The work trolley is pushed and steered from either end, and we need the handle for it. Loaded, the trolley weighs about 100 kg. Allow for 300 N in any direction at the middle of the grip, as people also lean on it. It joins the end face of the top frame, a flat steel tube side 500 mm wide, from 720 to 780 mm above the floor, and is never removed. When the trolley docks, a fixed bar on the machine, with its top 735 mm above the floor, comes close to one side of the handle. The bar stands in front of the last 30 mm of the frame's width, 220 to 250 mm from its middle. A gloved hand must fit behind the grip. The handle gets the frame's paint. The order is 120 a year.

One bent tube makes grip and both legs, with only two welds. It is S235, like most welded frames, 22 mm in diameter with a 2 mm wall, which fills a hand well.

The legs stand 360 mm apart, so they keep clear of the docking bar and leave the grip wide enough for two hands. The grip's centre line is 88 mm out. That leaves 88 - 11 = 77 mm behind it for a glove. Both bends have a 44 mm radius, twice the diameter, which a common bending tool makes without flattening the tube.

Leaning on the grip with 300 N bends it most at its middle. Counted as hinged at the legs, that gives 300 x 360 / 4 / 577 = 47 MPa, where 577 mm³ is the tube's section modulus. The steel yields at 235. The thin tube also fits on the frame's 60 mm face above the docking bar. Its centre line lies 757 mm above the floor, so its underside is 757 - 11 - 735 = 11 mm higher than the bar.

That would clear the bar even with the legs close to the frame's corners, 460 mm apart, but it could crush a finger curled under the leg or the bend while the trolley docks. A finger needs 25 mm, and the 60 mm face is too low to raise the tube that far. So the legs stand only 360 mm apart. They pass 220 - 180 - 11 = 29 mm beside the bar, and the straight part of the grip, 360 - 88 = 272 mm, still takes two hands.

CAD program (build123d, mm):

```python
"""Trolley handle. x = 0 is the frame's end face; z = 0 is the tube's centre line, 757 mm above the floor."""

from build123d import *

SMALL_WALL = 2
HANDLE_LEG_Y = 180  # leaves a finger room beside the docking bar, which begins 220 from the middle
HANDLE_D = 22
HANDLE_R = 44
HANDLE_OUT = 88
CUT = Mode.SUBTRACT


def bent_rod(d, corners, radius, mode=Mode.ADD):
    with BuildLine(mode=Mode.PRIVATE) as path:
        FilletPolyline(*corners, radius=radius)
    with BuildSketch(Plane(corners[0], z_dir=Vector(corners[1]) - Vector(corners[0])), mode=Mode.PRIVATE) as section:
        Circle(d / 2)
    sweep(section.sketch, path.wire(), mode=mode)


corners = [(0, -HANDLE_LEG_Y, 0), (HANDLE_OUT, -HANDLE_LEG_Y, 0), (HANDLE_OUT, HANDLE_LEG_Y, 0), (0, HANDLE_LEG_Y, 0)]
with BuildPart() as handle:
    bent_rod(HANDLE_D, corners, HANDLE_R)
    bent_rod(HANDLE_D - 2 * SMALL_WALL, corners, HANDLE_R, CUT)

result = handle.part
```
